On each wheel axle of a rescue robot, a sprocket hub and a bearing must stay a fixed distance apart. The faces are 61 mm from each other. The hub's face is 34 mm across; the bearing's inner ring is 28 mm across and turns with the axle, which measures 20 mm.

Your part sits on the axle between them and passes on the clamping force of the axle nut; design for 10 kN. It carries no torque, since the hubs have keys. It must not touch the bearing's housing, which begins just outside the inner ring. It stands outdoors in splash water, next to the chain. There are four in a robot, so 80 a year.

This is a piece of tube in compression, so I look for a stock size, saw it and face its ends. Tube of 25 mm with a 2 mm wall fits: the 21 mm bore slides over the axle with half a millimetre all round, and the outside stays 1.5 mm inside the edge of the bearing's ring, clear of the housing.

The wall's section is π/4 × (25² − 21²) = 145 mm². At 10 kN that gives 69 MPa, about a quarter of what 6061-T6 bears before it yields. A thicker wall would only add weight.

The length is 61 mm. The ends have to be square, because a slanted end would bend the axle when the nut is tightened. A saw easily leaves a slant of 0.1 to 0.2 mm across the tube, so I saw it 1 mm too long and face both ends in the lathe, parallel within 0.03 mm. Anodising keeps splash water from pitting the aluminium next to the steel bearing.

CAD program (CadQuery, mm):

```python
"""Axle spacer."""

import cadquery as cq

SPROCKET_HUB_OUT = 190
SPACER_D = 25
SPACER_WALL = 2
BAR_IN = 239
BAR_T = 8
UNIT_RING_LIFT = 4
BAR_BEARING = BAR_IN + BAR_T + UNIT_RING_LIFT
AXLE_SPACER_L = BAR_BEARING - SPROCKET_HUB_OUT
diameter = SPACER_D
wall = SPACER_WALL
length = AXLE_SPACER_L

result = (
    cq.Workplane("XY")
    .circle(diameter / 2)
    .circle(diameter / 2 - wall)
    .extrude(length)
)
```
